A forearm rest stands on a strut that can be set at an angle, on the left or the right of its support. This part is the fixed half of that pivot.

Datum: the centre of the part; z along the pivot axis.
- Support: a stainless lug 8 mm thick, centred on z 0, with a hollow of 11 mm radius that cradles the part.
- Strut end, on either side: a ring of 60 radial teeth, 17 to 22 mm across, 60° tooth angle. The teeth mesh at z ±4.75.
- The strut end also has a 12 mm bore, 5 mm deep from that plane. Between this bore and the teeth its face lies 0.75 mm back from the plane.
- A hand knob with an M6 × 20 stud clamps the strut end. The stud enters 5.25 mm past the meshing plane and pulls with 700 N.
- Load: up to 7.2 N m about the axis.
- Wiped daily.
- 400 a year.

The part is turned from 304 stainless, which can be welded to the lug. The teeth are then milled in both faces.

The collar is 22 mm across, to suit the lug's hollow and the tooth ring. The tooth roots stay at least 4.25 mm from the middle, so the cutter never reaches the 8 mm width where the lug is welded. The tips are cut flat 0.3 mm past the meshing plane. The two rings therefore overlap by about 0.6 mm, and one turn of an M6 knob, 1 mm, frees them.

A pilot of 11.96 mm stands 4 mm past each meshing plane. It carries the strut end while the teeth are apart. It also lengthens the M6 thread, which runs right through: the stud gets 4 + 5.25 = 9.25 mm of engagement.

With 700 N in the stud the teeth hold 700 × 1.73 × 9.75 mm = 11.8 N m before friction, against 7.2 needed.

The part in build123d (millimetres):

```python
"""Swivel boss."""

import math
from build123d import *

LEAD_IN = 0.5  # chamfer of the pilots' ends
LUG_T = 8
ROSETTE_D = 22
ROSETTE_BORE = 17
ROSETTE_TEETH = 60
ROSETTE_ANGLE = 60
ROSETTE_TIP = 0.3
ROSETTE_PROUD = 0.75
PILOT_D, PILOT_LEN, BOSS_BOND = 12, 4, 0.04


def sin(degrees):
    return math.sin(math.radians(degrees))


def cos(degrees):
    return math.cos(math.radians(degrees))


def tan(degrees):
    return math.tan(math.radians(degrees))


SIDES = (-1, 1)


def round_step(diameter, start, end, mode=Mode.ADD):
    with Locations((0, 0, (start + end) / 2)):
        Cylinder(diameter / 2, abs(end - start), mode=mode)


def rims(part, *places):
    """The circular edges about the z axis at each (diameter, z)."""
    rounds = part.edges().filter_by(GeomType.CIRCLE)
    return [e for d, z in places for e in rounds if abs(e.radius - d / 2) < 0.001 and (e.arc_center - (0, 0, z)).length < 0.001]


ROSETTE_SLOPE = math.pi / ROSETTE_TEETH / 2 / tan(ROSETTE_ANGLE / 2)  # each groove's root points at the middle of the ring
ROSETTE_ROOT = [(radius, 0, -radius * ROSETTE_SLOPE) for radius in (ROSETTE_BORE / 2 - 0.2, ROSETTE_D / 2 + 0.5)]


def rosette_groove():
    start, end = (Vector(point) for point in ROSETTE_ROOT)
    deep = ROSETTE_TIP - end.Z
    with BuildPart() as groove:
        with BuildSketch(Plane.YZ.offset(start.X)):
            Polygon((0, start.Z), *[(side * deep * tan(ROSETTE_ANGLE / 2), start.Z + deep) for side in (1, -1)], align=None)
        extrude(amount=(end - start).length, dir=(end - start).normalized())
        with BuildSketch(Plane.YZ.offset(start.X)):  # the cutter's run-out
            Polygon((0, start.Z), *[(side * deep * tan(ROSETTE_ANGLE / 2), start.Z + deep) for side in (1, -1)], align=None)
        extrude(amount=deep, dir=(-sin(ROSETTE_ANGLE / 2), 0, cos(ROSETTE_ANGLE / 2)))
    return groove.part


middle, groove = LUG_T / 2 + ROSETTE_PROUD, rosette_groove()
with BuildPart() as part:
    round_step(ROSETTE_D, -middle - ROSETTE_TIP, middle + ROSETTE_TIP)
    round_step(PILOT_D - BOSS_BOND, -middle - PILOT_LEN, middle + PILOT_LEN)
    chamfer(rims(part, *[(PILOT_D - BOSS_BOND, side * (middle + PILOT_LEN)) for side in SIDES]), LEAD_IN)
    Hole(3)  # M6
    with Locations(Plane.XY.offset(middle), Plane.YX.offset(middle)):
        with PolarLocations(0, ROSETTE_TEETH):
            add(groove, mode=Mode.SUBTRACT)

result = part.part
```
